In a robot's elbow, one part ties together a servo motor, the fixed ring of a reducer and the outer arm. Datum: the motor's face is z = 0, its shaft points to +z. Sizes in mm.

- Motor: pilot 50 x 3, four M4 on 70 at 45°.
- Reducer ring: 60 diameter, seated at z 12; twelve M3 on 54, threaded in the reducer. A 41.6 mm rotor must pass in with the motor.
- Outer arm: 84 H7 bore and a face at z = 0; four M5 on 73 at 0°, with heads on the arm's side; a 4 mm dowel at (35, -11.5).
- The inner arm passes at z 15.5.
- 34 N m peak; the reducer is greased, and the motor end must stay sealed with 43 x 1.5 O-rings.
- The three seats must be coaxial within a few hundredths.
- 1,200 a year.

Coaxial seats decide the process: pilot, reducer seat and rim are all round, so the ring is turned from 6061-T6 and then drilled and tapped.

It is 14 mm thick, which leaves 1.5 mm to the inner arm. The rim is 83.98 mm, a close slide in the 84 bore. The reducer's screws enter from the motor side with heads sunk 6.5 mm, leaving 5.5 mm of grip, and the motor then covers them. The arm's four M5 threads are blind, 10 mm deep; at 34 N m each takes 34 / 0.0365 / 4 = 233 N sideways if friction is ignored.

The bore is 43 mm, narrower than the motor's pilot. So one O-ring lies on the pilot's end and the other under the reducer, each in a gap 1.15 mm high that squeezes the 1.5 mm cord. The dowel is pressed in here and sets the ring's angle.

CAD program (CadQuery, mm):

```python
"""Elbow adapter."""

import math
import cadquery as cq

PITCH = {3: 0.5, 4: 0.7, 5: 0.8, 8: 1.25, 10: 1.5}
CLEAR = {3: 3.4, 4: 4.5, 5: 5.5}
SINK = {3: 6, 4: 7.5, 5: 9}
LEAD_IN = 0.5
PIN_D = 4
PIN_IN = 8
PIN_TIGHT = 3.98
SPLINE_D, SPLINE_PCD, BORE = 60, 54, 43
REDUCER_SCREWS = 12  # the ring has tapped holes on an even pitch; makers' hole patterns differ
MOTOR_PILOT, MOTOR_PILOT_L, MOTOR_PCD = 50, 3, 70
CORD, CORD_SEAT = 1.5, 1.15  # O-ring cord and the depth of its seat
ADAPTER_H, SPLINE_Z, SPLINE_SINK, PILOT_DEPTH = 14, 12, 6.5, 3.3
SPIGOT_PLAY = 0.02
ELBOW_ADAPTER_D, FRAME_PCD = 84, 73
MOTOR_THREAD, FRAME_THREAD = 7.5, 10
ELBOW_PIN = (35, 11.5)


def on_circle(d, count, start=0):
    return [(d / 2 * math.cos(math.radians(start + 360 * k / count)), d / 2 * math.sin(math.radians(start + 360 * k / count))) for k in range(count)]


def drilled(m, thread):
    """Depth of the tap drill's full diameter under a blind thread."""
    return thread + 2 * PITCH[m]


def turned(outline):
    """A solid of revolution about Z from (radius, height) points."""
    return cq.Workplane("XZ").polyline(outline).close().revolve(360, (0, 0), (0, 1))


def tapped_hole(m, thread):
    """A blind thread at its major diameter, with the tap drill and its point below."""
    core, depth = (m - PITCH[m]) / 2, drilled(m, thread)
    return turned([(0, 0), (m / 2, 0), (m / 2, -thread), (core, -thread), (core, -depth), (0, -depth - core * math.tan(math.radians(20)))])


def seat(d, depth):
    """A flat-bottomed bore with a lead-in at its mouth."""
    r = d / 2
    return turned([(0, 0), (r + LEAD_IN, 0), (r, -LEAD_IN), (r, -depth), (0, -depth)])


def pin_hole(d=PIN_TIGHT, depth=PIN_IN + 1):
    """Blind and reamed for a dowel pin, which is pressed in to its height."""
    r, drill = d / 2, PIN_D / 2 - 0.1
    return turned([(0, 0), (r + LEAD_IN, 0), (r, -LEAD_IN), (r, -depth), (drill, -depth), (drill, -depth - 1), (0, -depth - 1 - drill * math.tan(math.radians(20)))])


def underside():
    """The bottom face, which looks down."""
    return cq.Workplane(cq.Plane(origin=(0, 0, 0), xDir=(1, 0, 0), normal=(0, 0, -1)))


def from_below(tool, points):
    """Copies of a tool at points on the underside."""
    return underside().pushPoints(points).eachpoint(lambda loc: tool.val().moved(loc), True)


adapter = (
    cq.Workplane("XY")
    .circle((ELBOW_ADAPTER_D - SPIGOT_PLAY) / 2)
    .extrude(ADAPTER_H)
    .faces("<Z or >Z")
    .edges()
    .chamfer(LEAD_IN)
    .faces(">Z")
    .workplane()
    .hole(BORE)
)

# A bore that the wave generator passes, with an O-ring at each end, the seats of motor and circular spline, and their screws.
adapter = adapter.cut(seat(SPLINE_D, ADAPTER_H - SPLINE_Z).translate((0, 0, ADAPTER_H)))
# The motor's O-ring lies on the pilot's end, as the bore is narrower than the pilot.
for z in (SPLINE_Z - CORD_SEAT, MOTOR_PILOT_L):
    adapter = adapter.cut(cq.Workplane("XY", origin=(0, 0, z)).circle(BORE / 2 + CORD).extrude(CORD_SEAT))
adapter = adapter.cut(from_below(seat(MOTOR_PILOT, PILOT_DEPTH), [(0, 0)]))
adapter = (
    adapter.copyWorkplane(underside())
    .pushPoints(on_circle(SPLINE_PCD, REDUCER_SCREWS))
    .cboreHole(CLEAR[3], SINK[3], SPLINE_SINK)
)
adapter = adapter.cut(from_below(tapped_hole(4, MOTOR_THREAD), on_circle(MOTOR_PCD, 4, 45)))

adapter = adapter.cut(from_below(tapped_hole(5, FRAME_THREAD), on_circle(FRAME_PCD, 4)))
adapter = adapter.cut(from_below(pin_hole(), [ELBOW_PIN]))

result = adapter
```
